Needed: 10,000 seals a year for a small vacuum joint. Each sits round the rim of a metal carrier and is squeezed between two flat flange faces. Sizes are from the joint's axis and the carrier's mid-plane.

- Carrier seat: an arc of 2.5 mm radius with a root diameter of 28.8 mm, centred on the mid-plane, in a rim of 30 mm diameter.
- Flange faces when closed: 1.95 mm above and below the mid-plane.
- The seal must grip the seat by a stretch of 1 to 5%, and be fitted and removed by hand.
- Nominal squeeze 18 to 26%.
- Fitted but not yet squeezed, it stays inside the flanges' 40 mm diameter.
- Pressure inside from 1e-7 mbar to 1.5 bar absolute; helium leak below 1e-8 mbar l/s.
- Air, inert gases and pump oil vapour, at -20 to 80 °C.
- Tooling below 4,000 dollars.

The seat root sets the bore: 28 mm stretches by 0.8 / 28 = 2.9%, and by 7% on its way over the rim. The gap sets the cord. Moulded at 5 mm, it thins to about 4.94 mm on the seat, fits the 2.5 mm arc and is squeezed by (4.94 - 3.9) / 4.94 = 21%. The outside is 38 mm free and 38.7 mm fitted, inside the 40 mm flanges.

Nitrile of 70 Shore A suits oil vapour and this temperature range. The leak rate has to be tested.

I choose compression moulding between two plates, since it needs only a simple tool and leaves no gate scar. The plates part flat at mid-cord. Flash then forms on the inner and outer diameters, clear of the top and bottom bands that seal. The section is a plain circle, with no ribs or lips.

CAD program (FreeCAD, mm):

```python
"""O-ring. At its free size: what it reaches into the seat is the stretch that holds it there."""

import FreeCAD as App
import Part
from FreeCAD import Vector

O_RING_BORE = 28
CORD_D = 5

o_ring = Part.makeTorus((O_RING_BORE + CORD_D) / 2, CORD_D / 2)

result = o_ring
Part.show(result)
```
